This is the standing part of a quadcopter's outrunner motor: it holds the stator and both bearings and bolts to the arm. Heights are from the mounting face, in mm.

- Mounting: four M4 screws from below on a 30 circle, at 45 degrees to the arm, reaching 5 in. The plate below has a 12 hole at the centre.
- Bearings: two 686 (6 x 13 x 5), at heights 2 to 7 and 21 to 26.
- Stator: bore 18, bonded, from height 9.2 to 23.2. Its coils hang down to height 6.4, outside a 22.4 circle.
- A washer and screw head, 8 across, turn below the lower bearing.
- The rotor's skirt, 49.5 outside, turns from height 6.3 up.
- Three 2.8 leads go down at 135 degrees from the arm's outward direction.
- Loads: 60 N of lift, entering the lower bearing's inner ring from below; 1.2 N m of torque; 2.3 N m of tilting moment.
- Cooling air must pass. Light.
- 8,000 a year.

Two bearing seats and a stator seat must share one axis, so the base is turned from 7075 bar, then milled, tapped and anodised.

Each bearing enters from its own end and rests on a 1.5 mm shoulder. Lift presses the lower one against its shoulder, so the bond does not carry it. The seats are 13.02 mm, a slip fit for retaining compound, because a press would squeeze such thin rings.

Between the shoulders the tower is hollowed to 15 mm. The wall left is 1.47 mm with a section modulus of 290 mm³, so 2.3 N m gives 8 MPa.

The dish widens from 38 to 48 mm and ends at height 5.5, which is 0.8 mm under the skirt and deep enough for the M4 threads. Ten windows in its rim let air in, and four hollows between the screws save weight. A notch 10 mm wide takes the leads. A recess under the hub, 20 mm across and 1.7 mm deep, saves a little more.

The model, in build123d:

```python
"""Motor base."""

from math import cos, radians, sin
from build123d import *

CORNER = 1
MOTOR_PCD = 30
BASE_FOOT, BASE_D, BASE_CONE, BASE_HIGH = 38, 48, 4, 5.5
BASE_WINDOWS, BASE_WINDOW, BASE_SPOKE, BASE_CORNER = 12, (18.2, 22.6), 2.2, 1.4
BASE_HOLLOW, BASE_ARM, HOLLOW_CORNER = (11, 16.8), 8.5, 2.6  # between the four screws
LEAD_NOTCH_AT, LEAD_NOTCH = 135, (18.8, 10)  # degrees from the arm's outward direction; from, wide
STATOR_Z = 9.2
STATOR_BORE = 18
STATOR_SHOULDER = 20
GLUE = 0.03
BEARING_D = 13
BEARING_WIDE = 5
BEARINGS_Z, BEARING_SEAT, BASE_BORE = (2, 21), BEARING_D + 0.02, 11  # the outer rings are set against their shoulders with retaining compound
TOWER_TOP = BEARINGS_Z[1] + BEARING_WIDE
TOWER_RECESS, BEARING_SHOULDER = 15, 1.5  # the tower is hollowed between the bearings' shoulders
LEAD_IN = 0.3
BASE_MOUTH = (20, BEARINGS_Z[0] - LEAD_IN)  # across, deep: the hub is hollowed below the lower bearing
UP = (Align.CENTER, Align.CENTER, Align.MIN)


def outline(points, corner=CORNER):
    """A polygon with rounded corners."""
    turn = sum(a[0] * b[1] - b[0] * a[1] for a, b in zip(points, points[1:] + points[:1]))
    with BuildSketch(mode=Mode.PRIVATE) as shape:
        Polygon(*(points if turn > 0 else points[::-1]), align=None)
        if corner:
            fillet(shape.vertices(), corner)
    return shape.sketch


def polar(r, angle):
    return r * cos(radians(angle)), r * sin(radians(angle))


MOTOR_HOLES = [polar(MOTOR_PCD / 2, 45 + 90 * k) for k in range(4)]


def turned(profile):
    """A half section of radii and heights, to be revolved about z."""
    return Plane.XZ * outline(profile, 0)


def spoked_windows(radii, count, width, corner, slant=0, start=0):
    """The openings of a ring between evenly spaced spokes."""
    with BuildSketch(mode=Mode.PRIVATE) as windows:
        Circle(radii[1])
        Circle(radii[0], mode=Mode.SUBTRACT)
        with PolarLocations(sum(radii) / 2, count, start):
            Rectangle(1.6 * (radii[1] - radii[0]), width, rotation=slant, mode=Mode.SUBTRACT)
        fillet(windows.vertices(), corner)
    return windows.sketch


def base_windows():
    """The dish's ring of windows, less the two beside the leads' notch."""
    notch = Vector(*polar(sum(BASE_WINDOW) / 2, LEAD_NOTCH_AT))
    with BuildSketch(mode=Mode.PRIVATE) as windows:
        add([w for w in spoked_windows(BASE_WINDOW, BASE_WINDOWS, BASE_SPOKE, BASE_CORNER, start=180 / BASE_WINDOWS).faces() if (w.center() - notch).length > LEAD_NOTCH[1]])
    return windows.sketch


def base_hollows():
    return spoked_windows(BASE_HOLLOW, len(MOTOR_HOLES), BASE_ARM, HOLLOW_CORNER, start=45)


def lead_notch():
    start, wide = LEAD_NOTCH
    with BuildSketch(mode=Mode.PRIVATE) as notch:
        with Locations(Rot(0, 0, LEAD_NOTCH_AT) * Pos(start, 0)):
            RectangleRounded(wide, wide, HOLLOW_CORNER, align=(Align.MIN, Align.CENTER))
    return notch.sketch


seat, tower, low, high = BEARING_SEAT / 2, STATOR_BORE / 2 - GLUE, BEARINGS_Z[0] + BEARING_WIDE, BEARINGS_Z[1]
(mouth, deep), bore, recess = BASE_MOUTH, BASE_BORE / 2, TOWER_RECESS / 2
with BuildPart() as base:
    revolve(turned([(mouth / 2, 0), (BASE_FOOT / 2, 0), (BASE_D / 2, BASE_CONE), (BASE_D / 2, BASE_HIGH), (STATOR_SHOULDER / 2, BASE_HIGH), (STATOR_SHOULDER / 2, STATOR_Z),
                    (tower, STATOR_Z), (tower, TOWER_TOP - 0.5), (tower - 0.5, TOWER_TOP), (seat + LEAD_IN, TOWER_TOP), (seat, TOWER_TOP - LEAD_IN), (seat, high),
                    (bore, high), (bore, high - BEARING_SHOULDER), (recess, high - BEARING_SHOULDER), (recess, low + BEARING_SHOULDER), (bore, low + BEARING_SHOULDER), (bore, low),
                    (seat, low), (seat, deep + LEAD_IN), (seat + LEAD_IN, deep), (mouth / 2, deep)]).faces(), Axis.Z)
    for opening in (base_windows(), base_hollows(), lead_notch()):
        extrude(opening, BASE_HIGH, dir=(0, 0, 1), mode=Mode.SUBTRACT)
    with Locations(*MOTOR_HOLES):
        Cylinder(2, BASE_HIGH, align=UP, mode=Mode.SUBTRACT)  # tapped M4

result = base.part
```
